This part turns a grinding tool through a flexible rubber disc. Datum: the rubber's top face, with heights upward.

- The spindle end is 25 mm, with a key 8 × 7 × 20. A bearing's inner ring stops the part at 26 mm; a 36 mm washer clamps it from below at 0.
- A lip seal for a 40 mm shaft runs at 17 to 24 mm. The fixed housing round it ends at 16 mm.
- The rubber is 150 mm across with a 44 mm hole. It has six fixings on a 110 mm circle, alternately for this part and for the tool.
- This part's three M8 screws come from below, through posts that end at 4 mm, and reach to 12.5.
- The tool's three screw heads, 13 mm across, stand up to 8.5 mm. They must be free to swing 9 degrees each way.
- The tool must be able to tilt 3 degrees.
- Load: 72 N m peak, reversible, and 415 N upward. Gritty slurry. 60 a year.

The key decides the material. At 72 N m it pushes with 72 / 0.0125 = 5,760 N on about 12 × 3 mm of keyway side, or 160 MPa, in both directions. Aluminium would leave little margin, so I use C45. It can also be hardened where the seal's lip runs.

The part is turned in three steps. A boss, 66 mm across and 4 mm high, sits on the rubber round its hole and carries the 415 N at about 0.23 MPa. Because it is narrow, the tool can tilt about it. Above it, a disc 148 mm across and 9 mm thick reaches the screws. A 40 mm neck forms the seal's seat and meets the bearing at 26 mm. With only a 0.5 mm chamfer its end would be 39 mm across, and could fold or cut the seal's lip when the part is pushed in. So the neck's last 2.6 mm taper to 37 mm, at 30 degrees to the axis, with the edges rounded to 0.5 mm. In the 2 mm above the seal alone, the taper would be 37 degrees, which is too steep for a lip. It starts at 23.4 mm, just within the seal's width, but the lip bears nearer the middle of that width, on the full 40 mm. The end keeps a flat 36.4 mm across for the bearing's ring.

The disc's top at 13 mm clears the housing by 3. It has three M8 threads for the posts. Between them are three 32 mm holes, which leave 9.5 mm round each screw head: enough for 9 degrees at a radius of 55 mm. The keyway is broached.

CAD program (FreeCAD, mm):

```python
"""Drive hub."""

from math import cos, radians, sin
import FreeCAD as App
import Part
from FreeCAD import Vector


def polar(r, angle, about=(0, 0)):
    return (about[0] + r * cos(radians(angle)), about[1] + r * sin(radians(angle)))


def ring_of(count, pcd, start=0, about=(0, 0)):
    return [polar(pcd / 2, start + 360 * k / count, about) for k in range(count)]


LEAD = 0.5  # lead-in chamfer
KEY8_RISE = 3.3
SEAL = (40, 62, 7)
SEAL_LEAD_D, SEAL_LEAD_L = 37, 2.6  # 30 degrees to the axis
COUPLER_D = 150
COUPLER_PCD = 110
HEAD_ROOM_D = 32
DRIVE_BOSS_D = 66
DRIVE_BOSS_H = 4
DRIVE_HUB_T = 9
DRIVE_HUB_L = 26
SPINDLE_END_D = 25
UP_SCREWS, DOWN_SCREWS = ring_of(3, COUPLER_PCD, 60), ring_of(3, COUPLER_PCD, 0)


def rod(d, z0, z1, at=(0, 0)):
    return Part.makeCylinder(d / 2, z1 - z0, Vector(at[0], at[1], z0))


def block(x0, x1, y0, y1, z0, z1):
    return Part.makeBox(x1 - x0, y1 - y0, z1 - z0, Vector(x0, y0, z0))


def rims(part, *circles):
    """The round edges about the z axis with the given diameters and heights."""
    return [e for e in part.Edges if isinstance(e.Curve, Part.Circle)
            and any(abs(2 * e.Curve.Radius - d) < 0.01 and (e.Curve.Center - Vector(0, 0, z)).Length < 0.01
                    for d, z in circles)]


top, taper = DRIVE_BOSS_H + DRIVE_HUB_T, DRIVE_HUB_L - SEAL_LEAD_L
p = rod(DRIVE_BOSS_D, 0, DRIVE_BOSS_H)  # takes the 415 N from the rubber
p = p.fuse(rod(COUPLER_D - 2, DRIVE_BOSS_H, top))
p = p.fuse(rod(SEAL[0], top, taper))
# leads the neck into the seal's lip
p = p.fuse(Part.makeCone(SEAL[0] / 2, SEAL_LEAD_D / 2, SEAL_LEAD_L, Vector(0, 0, taper)))
p = p.removeSplitter()
p = p.makeFillet(0.5, rims(p, (SEAL[0], taper), (SEAL_LEAD_D, DRIVE_HUB_L)))
p = p.cut(rod(SPINDLE_END_D, 0, DRIVE_HUB_L))
p = p.makeChamfer(LEAD, rims(p, (DRIVE_BOSS_D, 0), (COUPLER_D - 2, DRIVE_BOSS_H), (COUPLER_D - 2, top), (SPINDLE_END_D, DRIVE_HUB_L)))
p = p.cut(block(0, SPINDLE_END_D / 2 + KEY8_RISE, -4, 4, 0, DRIVE_HUB_L))  # DIN 6885 keyway
for at in UP_SCREWS:
    p = p.cut(rod(8, DRIVE_BOSS_H, top, at))  # M8
for at in DOWN_SCREWS:
    p = p.cut(rod(HEAD_ROOM_D, DRIVE_BOSS_H, top, at))

result = p
Part.show(result)
```
